Four of these hold the rear of an actuator together, and customers screw their mounts into them. All depths count from the seat under the head, except the mount screw's, which counts from the head's outer face.

The bolt passes 61.8 mm of stacked housings to an M6 thread in aluminium, which is 15 mm deep. The hole is 9.2 mm wide for the first 16 mm, then 6.6 mm. Between 15 and 24 mm deep a toothed belt runs past, 4.3 mm from the bolt's axis. The head lies in a corner recess 5 mm deep, whose walls are 6.75 mm from the axis, and must not stand out of it.

From outside, an M6 screw must be able to enter at least 16 mm and find a thread. The bolt must be tightened from that side too. Its share of the load is 336 N at worst, in a machine that pushes and pulls by turns. 3,200 a year.

The head has to be a nut as well as a head. An M6 thread needs more metal round it than an M6 shank has, so a 9 mm sleeve follows the head for 12.5 mm. Its section outside the thread is 35 mm², more than the 20 mm² of the M6 thread below, so the tapped end isn't the weak one.

A 9 mm sleeve would rub on the belt, at 4.5 mm radius against 4.3. A cone of 2.6 mm therefore brings it down to 6 mm just where the belt begins, and leaves 1.3 mm of air.

A 74 mm length puts 12.2 mm into the aluminium, twice the thread's diameter. The head is 13 mm across, knurled, and 4.8 mm high. Its hexagon socket is 6.1 mm across flats, so an M6 screw passes through it to the thread, which ends 16.5 mm below the head's outer face, or 11.7 mm below the seat. Cold heading forms head and sleeve from wire with little waste. Knurl and outer thread are rolled, the inner one tapped, and the bolt is zinc plated.

The part in CadQuery (millimetres):

```python
"""Rear bolt."""

from math import cos, pi, radians, tan
import cadquery as cq

PITCH = {3: 0.5, 4: 0.7, 5: 0.8, 6: 1}
EDGE = 0.4
THREAD_CHAMFER = 0.7  # to below the root of a 1 mm pitch
HEAD_D, HEAD_H, KNURLS, KNURL_DEPTH = 13, 4.8, 32, 0.3
SLEEVE_D = 9
SLEEVE_L, SLEEVE_CONE = 12.5, 2.6  # the cone takes the rear bolts past the belt's edge
SOCKET_AF, SOCKET_DEPTH = 6.1, 3.5
BOLT_TAPPED, BOLT_DRILLED = 16.5, 18  # ISO 15552 size 32: BG is 16 at least, at both ends
REAR_BOLT_L = 74
POINT = tan(radians(31))  # height of a 118 degree drill point for each mm of radius


def half_section(*points):
    """Half the section of a round piece, through points (diameter, z)."""
    return cq.Workplane("XZ").polyline([(d / 2, z) for d, z in points]).close()


def hexagon(af, z=0):
    return cq.Workplane("XY", origin=(0, 0, z)).polygon(6, af / cos(pi / 6))


def tapped_hole(d, tapped, drilled):
    """A blind thread from z = 0 downward."""
    core = d - PITCH[d]
    return half_section(
        (0, 0), (d, 0), (d, -tapped), (core, -tapped), (core, -drilled), (0, -drilled - core / 2 * POINT)
    ).revolve(360, (0, 0), (0, 1))


length = REAR_BOLT_L

tooth = pi * HEAD_D / KNURLS
bolt = half_section(
    (0, -length), (6 - 2 * THREAD_CHAMFER, -length), (6, THREAD_CHAMFER - length), (6, -SLEEVE_L - SLEEVE_CONE), (SLEEVE_D, -SLEEVE_L),
    (SLEEVE_D, 0), (HEAD_D - 2 * EDGE, 0), (HEAD_D, EDGE), (HEAD_D, HEAD_H - EDGE), (HEAD_D - 2 * EDGE, HEAD_H), (0, HEAD_H),
).revolve(360, (0, 0), (0, 1))

groove = (
    cq.Workplane("XY")
    .polyline([(-KNURL_DEPTH, 0), (KNURL_DEPTH, -tooth / 2), (KNURL_DEPTH, tooth / 2)])
    .close()
    .extrude(HEAD_H)
    .val()
)
knurl = cq.Workplane("XY").polarArray(HEAD_D / 2, 0, 360, KNURLS).eachpoint(lambda loc: groove.moved(loc))

result = (
    bolt.cut(knurl)
    .cut(tapped_hole(6, BOLT_TAPPED, BOLT_DRILLED).translate((0, 0, HEAD_H)))
    .cut(hexagon(SOCKET_AF, HEAD_H).extrude(-SOCKET_DEPTH))
)
```
